Job: hold an exoskeleton's knee drive, and let the thigh be set to length. Needed: 200 a year, one for each leg.

Datum is the knee's axis; x points down the leg.

- Drive: a gear head and a motor clamp an 8 mm plate between them. Bore 74 mm, six M4 on 81 mm, a 4 mm dowel at 41 mm radius. The dowel lies 60° from x toward the leg's rear, the screws from 30° off x.
- Upper thigh: a groove 36.2 mm wide and 8 mm deep, 7.5 under the clamp, that starts 50 mm below the hip hinge. A clamp covers it from 130 to 190 mm below that hinge, with two M6 screws at 139 and 165 mm. Hinge to knee must be set anywhere from 328 to 388 mm.
- Thigh cuff post: M8 at x = −115, with a 4 mm dowel 11 mm further up the leg, 8° off the centre line toward the front.
- Cover and cable clip: M4 at x = −54, −82 and −96.
- Strain gauge: glued to the inner face at x = −70, on a carrier 12 mm along the leg and 32 mm across. Under the carrier the face must be flat and free of holes.

Loads: 82 N·m at the knee, stop blows of 130 N·m, and 730 N along the leg on a line about 21 mm inside the plate's middle at the cuff post.

The drive asks for 8 mm of thickness, so I make the whole slider one flat 8 mm plate, milled from 7075-T6. A disc of 92 mm takes the drive and runs into a tongue 36 mm wide.

The tongue ends 265 mm above the knee. At the longest setting its end is then 123 mm below the hip hinge, so it still fills the whole clamp. At the shortest it stops 13 mm short of the groove's end. The slot for the clamp's screws is their 26 mm spacing plus 60 mm of travel, 86 mm between centres.

The tongue is weakest at the 9 mm hole for the cuff post. There 730 N × 21 mm bends 27 × 8 mm: 15,300 / 288 = 53 MPa, and the knee's 82 N·m adds up to 48. A stop blow bends the tongue edgewise, where it is much stiffer, with about 76 MPa.

Nothing stands up from either face, so the plate is simply turned over for the other leg.

The model, in CadQuery:

```python
"""Thigh slider. Carries the knee drive, and slides under the clamp when its two screws are slackened. It is turned over for the right leg."""

import math
import cadquery as cq

THIGH = 348
RANGE = {"knee": (0, 120)}
CLEAR = {4: 4.5, 6: 6.6, 8: 9}
LEAD = 0.5
DRIVE_D = 90
PLATE, PLATE_BORE = 8, 74  # the link's own plate, clamped between gear head and motor
CLOCK_R = 41  # a dowel at this radius lets the gear head onto its plate in one position only
STOP_TURN = {"knee": sum(RANGE["knee"]) / 2}  # that dowel's angle from x, on the left side

MOUNT_D = 81  # M4
TONGUE_W = 36
TONGUE_END = 265
CLAMP_BOLTS = (139, 165)
SET_STEP = 10
THIGH_SETS = range(-2, 5)
KNEE_SCREWS = (-54, -96)
CUFF_UP = 115
CUFF_TILT = 8
KNEE_CLIP_X = -82
CUFF_DOWEL = 11

SLIDER_SLOT = (CLAMP_BOLTS[0] - THIGH - SET_STEP * THIGH_SETS[-1], CLAMP_BOLTS[1] - THIGH - SET_STEP * THIGH_SETS[0])

clock = math.radians(STOP_TURN["knee"])
cuff = math.radians(180 + CUFF_TILT)

tongue = (
    cq.Workplane("XY")
    .box(TONGUE_END, TONGUE_W, PLATE, centered=(False, True, False))
    .translate((-TONGUE_END, 0, 0))
    .edges("|Z and <X")
    .fillet(7)
)

# The plate blends into the tongue
radius = DRIVE_D / 2 + 1
joint_x = -math.sqrt(radius**2 - (TONGUE_W / 2) ** 2)
slider = (
    cq.Workplane("XY")
    .circle(radius)
    .extrude(PLATE)
    .union(tongue)
    .edges("|Z")
    .edges(cq.selectors.BoxSelector((joint_x - 1, -TONGUE_W, -1), (joint_x + 1, TONGUE_W, PLATE + 1)))
    .fillet(60)
)

# Bore with its lead-in at both ends
slider = (
    slider.faces(">Z")
    .workplane(origin=(0, 0, PLATE))
    .hole(PLATE_BORE)
    .edges("%CIRCLE")
    .filter(lambda e: abs(e.radius() - PLATE_BORE / 2) < 0.01)
    .chamfer(LEAD)
)

slider = (
    slider.faces(">Z")
    .workplane(origin=(0, 0, PLATE))
    # Gear head screws and dowel
    .polarArray(MOUNT_D / 2, 30, 360, 6)
    .hole(CLEAR[4])
    .pushPoints([(CLOCK_R * math.cos(clock), CLOCK_R * math.sin(clock))])
    .hole(4.1)
    # Clamp slot
    .pushPoints([(sum(SLIDER_SLOT) / 2, 0)])
    .slot2D(SLIDER_SLOT[1] - SLIDER_SLOT[0] + CLEAR[6], CLEAR[6])
    .cutThruAll()
    # Cuff screw and dowel
    .pushPoints([(-CUFF_UP, 0)])
    .hole(CLEAR[8])
    .pushPoints([(-CUFF_UP + CUFF_DOWEL * math.cos(cuff), CUFF_DOWEL * math.sin(cuff))])
    .hole(4.1)
    # M4 threads
    .pushPoints([(x, 0) for x in (*KNEE_SCREWS, KNEE_CLIP_X)])
    .hole(4)
)

result = slider
```
